In a preset-tension mechanism a spring pushes a plunger forward along x. A flat guide on each side steers the plunger's cross pin and ends its travel. Please design that guide; we need 4,000 a year.

The datum is the #6-32 screw that comes through the housing wall and pulls the guide against it. The pin is 3.175 mm in diameter, ends 0.5 mm short of the housing wall, and its centre runs from x −42.2 to −38.6, on y 0. It presses sideways on each guide with about 150 N, and it must be able to enter from behind. The plunger's 13.4 mm flange must come to rest at x −43.1, with 170 N on each guide.

The housing's pocket is 12.8 mm wide at its floor. Moving arms pass 2.8 mm above that floor. Ahead, the edge of a pivot plate runs from (−3.4,−10.1) to (14.5,3.9) and stands 0.3 mm above the floor; stay clear of it. Everything runs in grease.

The pin rubs in the guide at every trip, while the screw needs a tough thread. So the plate is 16MnCr5, laser cut and tapped, then case hardened round the slot only.

It is 2.5 mm thick, which leaves 0.3 mm to the arms. The pin's pressure is low: 150 N / (3.175 x 2 mm) = 24 MPa.

The slot is 3.4 mm wide and open at the rear, so the pin slides in with the plunger. Its closed end is centred at x −38.1, 0.5 mm beyond the pin's foremost place. The flange therefore stops on the plate's end at x −43.1, and the pin never takes the stop load.

A width of 12.7 mm lies closely in the pocket, so one screw is enough to keep the plate straight. The front tapers to 6 mm wide at x 3.4. Left square, its lower corner would lie over the pivot plate.

The part in CadQuery (millimetres):

```python
"""Tension plate."""

import cadquery as cq

SLOT_S = 3.4  # laser-cut slots for the small dowel
SCREW_D = 3.5
GUIDE_T, GUIDE_HALF, GUIDE_END = 2.5, 6.35, -43.1  # the plunger's flange stops on the plates' ends
GUIDE = [(3.4, -3, 1), (3.4, 3, 1), (-1, GUIDE_HALF, 2), (GUIDE_END, GUIDE_HALF, 0.5), (GUIDE_END, -GUIDE_HALF, 0.5), (-1, -GUIDE_HALF, 2)]
PLUNGER_FLANGE = -4.5

plate = cq.Workplane("XY").polyline([corner[:2] for corner in GUIDE]).close().extrude(GUIDE_T)
for x, y, radius in GUIDE:
    plate = plate.edges(cq.selectors.NearestToPointSelector((x, y, GUIDE_T / 2))).fillet(radius)

screw_hole = cq.Workplane("XY").circle(SCREW_D / 2).extrude(GUIDE_T)
slot = (
    cq.Workplane("XY")
    .center(GUIDE_END, 0)
    .slot2D(1 - 2 * PLUNGER_FLANGE + SLOT_S, SLOT_S)
    .extrude(GUIDE_T)
)

result = plate.cut(screw_hole).cut(slot)
```
